Upper housing of a quadcopter's slide-in battery, with its release. Datum: craft centre on the ground, y aft, z up, mm.

Inside, two pouch cells, 16.8 x 61.5 x 6.4 each, lie stacked from z 25.25, y -14 to 47.5, and need 1 mm to swell. A polycarbonate shield, 15 x 12.5 x 0.3, is taped into the roof's underside at y -5 to 7.5, to keep the release off them. A circuit board, 16.8 wide and 1 thick, stands with its front at y -17.5; its socket, 14.8 x 5.4, looks out of the nose at z 31.2. A 1 mm lid closes the underside, z 24.2.

The battery slides on rails at z 24.2 until its nose stops at y -23.2. The cover over its front half leaves 20 of width and z 40.45, upper corners bevelled 1.35. A fixed lip, lower edge z 42.3, face at y 5.0 leaning 11 degrees, must hold it against 7 N, yet let go to one thumb. Upside down it must not enter. 12,000 yearly.

Lithium cells call for a flame-retardant grade, and the release needs some spring, so I use PC-ABS V0, injection moulded with 1 mm sides and a 1.2 mm roof.

The roof's top is at z 40.25, 0.2 mm under the cover, and its underside, level at z 39.05, leaves the cells their 1 mm from end to end. The upper edges are bevelled by 1.3 mm along the nose, to pass the cover's corners.

The release is a tongue cut free in the roof, 6.4 mm wide. Its hook rises to z 43.1 and catches the lip by 0.8 mm. A 5 degree swing lowers it by 1.25 mm, enough to let go, and there the tip lands on the shield. The hook's face leans like the lip, so a pull tightens the grip. A ribbed button takes the thumb, and the roof is thicker at the tongue's root, 1.6 mm. The extra 0.4 mm stands on top, up to z 40.65; the cover never passes over it. On the underside it would leave the cells only 0.6 mm, 0.4 mm short of their need, and near mid-length, where a pouch swells most.

The hump beside the button stands about 3 mm above the roof, so upside down it fouls the rails. Ribs inside hold the circuit board and seat the lid.

The model, in CadQuery:

```python
"""Pack shell."""

import math
import cadquery as cq

SHUT_OFF = 3  # draft where the halves of a mould meet in an opening
BOARD_T = 1
COLLAR_REAR = 6.4
COLLAR_WALL = 1.2
RAIL_TOP = 24.2
HOOD_TOP = 44.5
BLADE_Z = 31.2
BLADE_BODY = (14.8, 5.4)
PACK_HALF, PACK_FRONT, PACK_REAR, PACK_Z, PACK_TOP = 9.7, -23.2, 49.3, RAIL_TOP, 40.25
PACK_WALL, PACK_ROOF, PACK_BEVEL, PACK_DRAFT = 1, 1.2, 0.7, 0.5
NOSE_BEVEL, NOSE_BEVEL_END = 1.3, 3  # the upper edges, where they pass under the canopy
TONGUE_HALF, TONGUE_SLIT, TONGUE_TIP, TONGUE_ROOT, TONGUE_TOP, TONGUE_T, HOOK_TOP = 3.2, 1, 2.6, 19.5, 42.1, 1.6, 43.1
HOOK_Y = COLLAR_REAR - COLLAR_WALL - 0.3
HOOK_UNDERCUT = 0.2  # on hook and lip, 11 degrees: a pull draws them together
ROOT_PAD = (17.2, 26)  # the roof is as thick as the latch here
ROOT_TOP = PACK_TOP - PACK_ROOF + TONGUE_T  # it thickens upward, so that the cells keep their room to swell
SHIELD, SHIELD_R, SHIELD_Y = (15, 12.5, 0.3), 1.5, -5  # under the latch's tip, sunk flush in the roof so that the cells have room to swell
SHOULDER_Y, SHOULDER_TOP, BUTTON_TOP = COLLAR_REAR + 0.4, 43.2, 44.1
PACK_BOARD_Y = -17.5
LID_TOP, PACK_RIB, PORT_HALF = PACK_Z + 1, 1.3, BLADE_BODY[0] / 2 + 0.7
SKIRT = 0.55
FLANGE_TOP = PACK_Z + 0.5
BEAD_H = 0.15

PACK_PLAN = (-PACK_HALF, PACK_HALF, PACK_FRONT, PACK_REAR)
LID_PLAN = (-PACK_HALF + SKIRT, PACK_HALF - SKIRT, PACK_FRONT + PACK_WALL, PACK_REAR - SKIRT)


def both(half):
    """A whole outline from its half on +x."""
    return [*half, *((-x, y) for x, y in reversed(half) if x)]


def oblong(x0, x1, y0, y1, z, inset=0):
    """A rectangle at z, drawn in by inset."""
    return cq.Workplane(origin=((x0 + x1) / 2, (y0 + y1) / 2, z)).rect(abs(x1 - x0) - 2 * inset, abs(y1 - y0) - 2 * inset)


def drafted(plan, z0, z1, angle, inset=0):
    """An oblong at z0, extruded to z1; its walls lean in by angle."""
    return oblong(*plan, z0, inset).extrude(z1 - z0, taper=angle)


def lofted(*wires):
    """A solid with straight walls from wire to wire."""
    return cq.Workplane(obj=cq.Solid.makeLoft(list(wires), True))


def rounded(width, length, radius, height, centre):
    """A plate with round corners, upward from centre."""
    return cq.Workplane(origin=centre).rect(width, length).extrude(height).edges("|Z").fillet(radius)


def pack_shoulders(wall=0):
    """The hump beside the latch, or with wall the room under it."""
    inset = 0.9 if wall else 0
    return lofted(
        oblong(-8.3, 8.3, SHOULDER_Y, 18, PACK_TOP - 0.3 - wall, inset).val(),
        oblong(-4.5, 4.5, SHOULDER_Y + 0.1, 15, SHOULDER_TOP - wall, inset).val(),
    )


def pack_window():
    """The opening round the latch, which the core passes through."""
    plan = (-TONGUE_HALF - TONGUE_SLIT, TONGUE_HALF + TONGUE_SLIT, TONGUE_TIP - TONGUE_SLIT, TONGUE_ROOT)
    return drafted(plan, PACK_TOP - TONGUE_T, HOOD_TOP, SHUT_OFF)


def tongue_underside():
    """The latch's lower face, from its tip to its root."""
    return [
        (TONGUE_TIP, TONGUE_TOP - TONGUE_T + SHIELD[2]),
        (SHOULDER_Y + 1.6, TONGUE_TOP - TONGUE_T),
        (SHOULDER_Y + 1.7, BUTTON_TOP - TONGUE_T),
        (12.6, BUTTON_TOP - TONGUE_T),
        (14.1, SHOULDER_TOP - 1.25),
        (ROOT_PAD[0], PACK_TOP - PACK_ROOF),
        (TONGUE_ROOT + 2, PACK_TOP - PACK_ROOF),
    ]


def pack_chin():
    """The lead-in under the nose, which shell and lid share."""
    return (
        cq.Workplane("YZ")
        .polyline([(PACK_FRONT - 0.1, PACK_Z), (PACK_FRONT + PACK_WALL, PACK_Z), (PACK_FRONT - 0.1, PACK_Z + PACK_WALL + 0.1)])
        .close()
        .extrude(PACK_HALF + 1, both=True)
    )


def pack_room():
    """The inside of the shell, with the rebate for the lid and the recess for the shield; its upper corners are filled under the bevels."""
    ceiling = PACK_TOP - PACK_ROOF
    return (
        drafted(PACK_PLAN, PACK_Z, ceiling, PACK_DRAFT, PACK_WALL)
        .edges(">Z and |Y")
        .chamfer(0.5)
        .union(drafted(LID_PLAN, PACK_Z, FLANGE_TOP + BEAD_H, PACK_DRAFT))
        .union(rounded(SHIELD[0] + 0.3, SHIELD[1] + 1, SHIELD_R, SHIELD[2], (0, SHIELD_Y + SHIELD[1] / 2, ceiling)))
    )


def pack_port():
    """The notch in the nose for the blade socket."""
    plan = (-PORT_HALF, PORT_HALF, PACK_FRONT - 1, PACK_FRONT + PACK_WALL + 0.8)
    return drafted(plan, PACK_Z, BLADE_Z + BLADE_BODY[1] / 2 + 0.2, SHUT_OFF)


def pack_latch():
    """Latch: hook, ribbed button and root."""
    latch = (
        cq.Workplane("YZ")
        .polyline([
            *tongue_underside(),
            (TONGUE_ROOT + 0.5, ROOT_TOP),
            (17.9, ROOT_TOP),
            (15, SHOULDER_TOP),
            (13, BUTTON_TOP),
            (SHOULDER_Y + 0.2, BUTTON_TOP),
            (SHOULDER_Y + 0.1, TONGUE_TOP),
            (HOOK_Y - HOOK_UNDERCUT, TONGUE_TOP),
            (HOOK_Y, HOOK_TOP),
            (HOOK_Y - 0.4, HOOK_TOP),
            (TONGUE_TIP, TONGUE_TOP - 0.4),
        ])
        .close()
        .extrude(TONGUE_HALF, both=True)
    )
    top_half = 0.7 - 0.4 / math.tan(math.radians(65))
    for y in (8.8, 11.6):
        rib = (
            cq.Workplane("YZ", origin=(0, y, BUTTON_TOP))
            .polyline([(-0.7, 0), (0.7, 0), (top_half, 0.4), (-top_half, 0.4)])
            .close()
            .extrude(TONGUE_HALF, both=True)
        )
        latch = latch.union(rib)
    return latch


def make_pack_shell():
    ceiling = PACK_TOP - PACK_ROOF
    shell = drafted(PACK_PLAN, PACK_Z, PACK_TOP, PACK_DRAFT)
    lead_in = shell.faces("<Y").edges("not <Z")  # round the nose
    shell = shell.edges(">Z and |Y").add(lead_in).chamfer(PACK_BEVEL)
    for side in (1, -1):
        sections = [
            cq.Wire.makePolygon(
                [
                    cq.Vector(side * (PACK_HALF - 0.15 - bevel), y, PACK_TOP),
                    cq.Vector(side * PACK_HALF, y, PACK_TOP - 0.15 - bevel),
                    cq.Vector(side * PACK_HALF, y, PACK_TOP),
                ],
                close=True,
            )
            for y, bevel in ((PACK_FRONT, NOSE_BEVEL), (NOSE_BEVEL_END - 2, NOSE_BEVEL), (NOSE_BEVEL_END, PACK_BEVEL - 0.1))
        ]
        shell = shell.cut(lofted(*sections))

    # sunk panel at the rear, and the outline of a small one with a dot
    sunk = PACK_TOP - 0.25
    panel = cq.Workplane(origin=(0, 0, sunk)).polyline(both([(2.1, 37.3), (3.9, 40), (3.9, PACK_REAR + 1)])).close().extrude(1)
    frame = rounded(4.6, 5.4, 0.6, 1, (0, 31, sunk)).cut(rounded(3.4, 4.2, 0.3, 1, (0, 31, sunk)))
    dot = cq.Workplane(origin=(0, 31, sunk)).circle(0.5).extrude(1)
    shell = shell.cut(panel).cut(frame).cut(dot)

    # thick roof at the latch's root
    root = lofted(
        oblong(-8.6, 8.6, ROOT_PAD[0] - 0.3, ROOT_PAD[1] + 1.5, PACK_TOP - 0.3).val(),
        oblong(-8.3, 8.3, *ROOT_PAD, ROOT_TOP).val(),
    )
    shell = shell.union(root).union(pack_shoulders())
    for opening in (pack_room(), pack_shoulders(PACK_WALL), pack_window(), pack_port(), pack_chin()):
        shell = shell.cut(opening)
    shell = shell.union(pack_latch())

    for side in (1, -1):  # ribs that hold the pack board and seat the lid
        for y in (PACK_BOARD_Y - PACK_RIB - 0.1, PACK_BOARD_Y + BOARD_T + 0.1):
            shell = shell.union(drafted((side * 7.6, side * (PACK_HALF - 0.5), y, y + PACK_RIB), ceiling + 0.1, LID_TOP, PACK_DRAFT))
        shell = shell.union(drafted((side * 4, side * (4 + PACK_RIB), PACK_REAR - 1.5, PACK_REAR - 0.4), ceiling + 0.1, LID_TOP, PACK_DRAFT))
    return shell


result = make_pack_shell()
```
